A toy robot's right arm ends in a round gun muzzle that seems to throw a beam, and the two halves of the forearm close round it. Take a plane 2.8 mm inside the forearm's end face as z = 0, with z pointing out: the mouth is 23.2 mm across from z = 1.2 outward, the hollow behind it widens from 24.1 mm there to 24.8 mm at z = 0, a rib with a 19 mm hole stands behind it from z = -1.6 to -2.9 at the halves' parting (each face has 0.7° of draft, so it thickens away from there), and a notch 2.1 mm wide in that rib, out to a radius of 11.8 mm, is there to stop rotation. A lamp lens must be held in the middle from behind, its 10.4 mm flange facing forward at z = 7.2 and its 6.9 mm front showing; a child may push or pull the tip with 40 N, and 100,000 are needed a year.

Since the forearm closes round this piece, a flange can hold it without glue or screws. It is 24.6 mm across at its back and 2.4 mm thick, so it cannot pass the 23.2 mm hole and has 0.05 mm of play before the rib, whose drafted face reaches z = -1.45 at the flange's edge. Its front lies at z = 1 and is 23.9 mm across there, so it clears the narrowing hollow and bears on the lip's flat back after 0.2 mm. A thinner flange, 24.4 mm across at a front on z = -0.05, would meet the hollow only at about z = 0.7: the muzzle would rattle over some 0.8 mm, and a pull would wedge it between the halves. A tab 2 mm wide on its back sits in the rib's notch and stops it turning.

It is a hollow ABS moulding, open to the rear, where lens and leads go in. The body is 23 mm across in the lip, then tapers to a tip at z = 9. There a 7 mm opening shows the lens, and a shoulder at z = 7.2 gives its flange a face for cement.

Twenty ribs, 1 mm wide, run down the cone and four small blocks stand round its foot. They give the look of a machined nozzle and draw straight off the mould. A flat on the flange's edge, through its whole thickness, sinks the gate, so that its stub can't hold the forearm's halves apart.

CAD program (CadQuery, mm):

```python
"""Round muzzle. z points out; the flange's front is at z = 1, and bears on the back of the forearm's lip at z = 1.2."""

import cadquery as cq

WALL = 1.6
DRAFT = 1.5
MUZZLE_D, MUZZLE_L, EYE_D = 23, 6, 7
MUZZLE_KEY = (1, 10.2, 11.6)  # half width and radii of the tab that keeps it from turning

r, lip, tip = MUZZLE_D / 2, WALL + 1.4, WALL + 1.4 + MUZZLE_L

muzzle = (
    cq.Workplane("YZ")
    .polyline([(r - 1.5, -1.4), (r + 0.8, -1.4), (r + 0.45, 1), (r, 1), (r - 0.1, lip + 1), (r - 1.6, lip + 1.4), (6.6, tip - 1), (6.3, tip), (EYE_D / 2 + 0.9, tip),
               (EYE_D / 2, tip - 0.6), (EYE_D / 2, tip - 1.8), (5.6, tip - 1.8), (r - 2.6, lip - 0.1), (r - 1.6, lip - 0.4)])
    .close()
    .revolve(360, (0, 0, 0), (0, 1, 0))
)

# a flat through the whole flange sinks the gate
muzzle = muzzle.cut(cq.Workplane("XY").box(1.7, 10, 4, centered=(False, True, True)).translate((r + 0.3, 0, 0)))

half_width, inner, outer = MUZZLE_KEY
key = (
    cq.Workplane("XY", origin=(0, 0, -1.3))
    .center(0, (inner + outer) / 2)
    .rect(2 * half_width, outer - inner)
    .extrude(-1.5, taper=DRAFT)
)
muzzle = muzzle.union(key)

rib = (
    cq.Workplane("XZ")
    .polyline([(r - 1.3, lip + 1), (r - 1.4, lip + 2.2), (7, tip - 0.6), (6.6, tip - 1.4), (r - 2.2, lip + 1)])
    .close()
    .extrude(0.5, both=True)
)
for k in range(20):
    muzzle = muzzle.union(rib.rotate((0, 0, 0), (0, 0, 1), 18 * k))

lugs = (
    cq.Workplane("XY", origin=(0, 0, lip + 0.6))
    .polarArray(r - 1.4, 45 + 9, 360, 4)
    .rect(2, 2.2)
    .extrude(2, taper=8)
)
muzzle = muzzle.union(lugs)

result = muzzle
```
